Cover wanted for the tail of a servo motor on a robot's elbow, over the resolver and plugs. The hall is dusty, with oil mist.

The tail face is zero. It is an octagon, 160 mm across its main flats and 164 mm across the others, with four M5 threads, 14 mm deep, on a 146 mm circle under the others. A 2 mm rubber cord lies in it, its middle 3.2 mm inside the outline; the cover has to press on it all round.

Inside, the plugs stand 32 mm high, 30 to 54 mm from the axis. Their cables leave through one main flat, at a height of 21 mm. There the cover needs a flat seat for a 62 x 40 mm plate, long side level, with M4 threads at 52 x 30 mm and a round-ended window of 44 x 30 mm.

1,000 a year.

A thin shell with a flat rim and one thick side is a casting. At 1,000 a year a gravity die in A356 gives a smooth skin and repeats well, without the price of a pressure die.

The shell is 45 mm high with 5 mm walls, which leaves 40 mm inside, 8 more than the plugs need. Its walls lean by 2.5° to leave the die. The rim has 2 mm of stock and is faced, so that its 5 mm width presses evenly on the cord.

Four bosses, 16 mm across at the roof and 12 mm at the rim, run from roof to rim and merge with the walls. The screws' heads sit sunk in the roof, and the bosses take their force straight down. Their holes lie inside the cord, though, 73 mm from the axis where the cord is at 79 mm, and the M4 threads for the plate come out inside the cover too. Oil mist could creep in under these eight heads, so each screw is fitted with a ring of liquid sealant under its head, which is renewed whenever the screw has been out.

The cable side carries a pad 68 mm wide. It is milled upright at 81 mm from the axis, which takes off the draft and leaves at least 6 mm of metal for the M4 threads. The window is milled in the same pad. Two 30 mm bores, 14 mm apart, would give it its round ends, but leave it only 26.5 mm high in the middle, 3.5 mm too low. So it is a straight slot, 30 mm high all the way from the centre of one round end to the other's.

The model, in FreeCAD:

```python
"""Medium motor cover."""

import math
import FreeCAD as App
import Part
from FreeCAD import Vector

X = Vector(1, 0, 0)
COVER_STOCK = 2  # on the machined faces of aluminium castings
DIE_DRAFT = 2.5
SIDE, CORNER = 160, 82  # the motor's width, and from its axis to its corner flats
MOTOR_COVER = 45
MOTOR_COVER_WALL = 5
GLAND_HIGH = 21
ENTRY_WIDTH, ENTRY_WINDOW = 62, (44, 30)  # the entry plate stays on the harness, whose plugs pass through the window
ROUND = 12  # on the octagon's corners
SLOPE = math.tan(math.radians(DIE_DRAFT))


def polar(radius, angle):
    return radius * math.cos(math.radians(angle)), radius * math.sin(math.radians(angle))


def circle(d, count, first=0):
    return [polar(d / 2, first + 360 * k / count) for k in range(count)]


def grid(w, h):
    return [(a * w / 2, b * h / 2) for a in (-1, 1) for b in (-1, 1)]


def octagon(inset, z):
    """The cover's outline with round corners, further in, at a height."""
    a = SIDE / 2 - ROUND
    b = CORNER * math.sqrt(2) - SIDE / 2 - ROUND * math.tan(math.radians(22.5))
    centres = [(a, b), (b, a), (-b, a), (-a, b), (-a, -b), (-b, -a), (b, -a), (a, -b)]
    arcs = []
    for k, (x, y) in enumerate(centres):
        arcs.append([Vector(x, y, z) + Vector(*polar(ROUND - inset, 45 * k + turn), 0) for turn in (0, 22.5, 45)])
    edges = []
    for k, arc in enumerate(arcs):
        edges.append(Part.Arc(*arc).toShape())
        edges.append(Part.LineSegment(arc[2], arcs[(k + 1) % 8][0]).toShape())
    return Part.Wire(edges)


def lump(inset, low, top, edge):
    """The octagon drawn up from low to top, with draft and a rounded upper edge."""
    body = Part.makeLoft([octagon(inset, low), octagon(inset + (top - low) * SLOPE, top)], True, True)
    return body.makeFillet(edge, [e for e in body.Edges if e.CenterOfMass.z > top - 0.01])


lid_bolts = circle(2 * CORNER - 18, 4, 45)

# Skin, with its foot already faced to z = 0
skin = lump(COVER_STOCK * SLOPE, 0, MOTOR_COVER, 4)

# The pad for the entry plate
face_x = SIDE / 2 + 1
pad_top = MOTOR_COVER - 1 - COVER_STOCK
low_half = (ENTRY_WIDTH + 6) / 2 - COVER_STOCK * SLOPE
top_half = low_half - pad_top * SLOPE
pad_start = face_x - 5
pad = Part.Face(Part.makePolygon([
    Vector(pad_start, -low_half, 0),
    Vector(pad_start, low_half, 0),
    Vector(pad_start, top_half, pad_top),
    Vector(pad_start, -top_half, pad_top),
    Vector(pad_start, -low_half, 0),
])).extrude(X * 5)
skin = skin.fuse(pad).removeSplitter()

# Room, with the screw bosses that hang from its roof
room = lump(MOTOR_COVER_WALL, -4, MOTOR_COVER - MOTOR_COVER_WALL, 1.5)
for x, y in lid_bolts:
    room = room.cut(Part.makeCone(6, 6 + 50 * SLOPE, 50, Vector(x, y, -5)))

# Counterbores and holes for the M5 lid screws
cuts = []
for x, y in lid_bolts:
    cuts.append(Part.makeCylinder(5, 6, Vector(x, y, MOTOR_COVER - 5)))
    cuts.append(Part.makeCylinder(5.5 / 2, MOTOR_COVER - 2, Vector(x, y, -2)))

# The window, a slot with round ends
w, h = ENTRY_WINDOW
window = Part.makeBox(11, w, h, Vector(face_x - 10, -w / 2, GLAND_HIGH - h / 2))
window = window.makeFillet(h / 2 - 0.1, [e for e in window.Edges if abs(e.Length - 11) < 0.01])
cuts.append(window)

# M4 holes for the entry plate
# these and the heads' holes reach the inside: their screws have sealant under their heads
for y, z in grid(52, 30):
    cuts.append(Part.makeCylinder(2, 10.5, Vector(face_x - 10, y, GLAND_HIGH + z), X))

result = skin.cut(room)
for cut in cuts:
    result = result.cut(cut)
result = result.removeSplitter()
Part.show(result)
```
